Two guard plates, one above the other, shield the folded hand of a manipulator at each front corner of a submersible; one shape should serve all four places. Positions are aft and outboard from the axis of the frame's upright, a 40 mm tube that the upper plate must pass. The lower plate hangs under a frame tube by M10 bolts at (115, 0) and (205, 0), and flat ground is 45 mm below that tube. Posts with M8 threads join the plates at (110, 147), (193, 153), (100, 45), (180, 49), (13, −120) and (47, −120). The hand rests about 100 mm ahead of the upright, with its fingertips 230 mm outboard. Plates knock against quays and wrecks in seawater. The craft weighs 1.5 t with its pilot, and twenty plates are needed a year.

The plate should give when it hits something and never need paint, so it is polyethylene, routed from 20 mm sheet. Under the frame tube that leaves 25 mm to the ground, enough for the bolt heads.

The upright stands inside the upper plate's outline. A closed hole would mean threading the plate over the finished frame, so a 46 mm slot runs diagonally from the upright to the inner edge, and the plate slides on from the front corner. It leaves 3 mm round the tube.

The front reaches 157 mm ahead of the upright, over the outer half of the wrist and most of the palm, and its outer corner has a 140 mm radius so that it glances off. The fingers reach past it over their whole length, nearly 100 mm, and stay unguarded. To shield them, the outer edge must move 120 mm further outboard, which brings it 24 mm past their tips. All holes are drilled in every plate, including the two for the frame bolts, so one part fits top and bottom, and turned over it fits the other side. How it takes a hard knock is to be tested.

The part in CadQuery (millimetres):

```python
"""Bumper plate. X aft, Y outboard, from an origin on the craft's centreline; the slot passes the frame's front upright, whose axis stands at (-235, 545)."""

import math
import cadquery as cq

CLEAR = {3: 3.4, 4: 4.5, 5: 5.5, 6: 6.6, 8: 9, 10: 11, 12: 13.5, 16: 17.5}
SIDE_Y = 545  # plane of the upright and of the frame tube that takes the M10 bolts
FRAME_D = 40
FRAME_X = (-235, 1275)
BUMPER_T = 20
BUMPER_POSTS = [(-125, 692), (-42, 698), (-135, 590), (-55, 594)]
BUMPER_RODS = [(-222, 425), (-188, 425)]
BUMPER_BOLTS = (-120, -30)


def rounded(corners, thickness):
    """A plate, centred on z = 0, with its outline through (x, y, corner radius)."""
    plate = (
        cq.Workplane("XY", origin=(0, 0, thickness / 2))
        .polyline([(x, y) for x, y, _ in corners])
        .close()
        .extrude(-thickness)
    )
    for x, y, r in corners:
        if r:
            plate = plate.edges(cq.selectors.NearestToPointSelector((x, y, 0))).fillet(r)
    return plate


slot = (
    cq.Workplane("XY", origin=(FRAME_X[0] + 50, SIDE_Y - 50, -BUMPER_T))
    .slot2D(100 * math.sqrt(2) + FRAME_D + 6, FRAME_D + 6, -45)
    .extrude(2 * BUMPER_T)
)

part = rounded(
    [(15, 735, 12), (-392, 692, 140), (-392, 462, 70), (-272, 462, 25), (-248, 400, 22), (-162, 400, 22), (-162, 470, 0), (-130, 520, 10), (-5, 520, 12)],
    BUMPER_T,
).cut(slot)

result = (
    part.pushPoints(BUMPER_POSTS + BUMPER_RODS)
    .hole(CLEAR[8])
    .pushPoints([(x, SIDE_Y) for x in BUMPER_BOLTS])
    .hole(CLEAR[10])
)
```
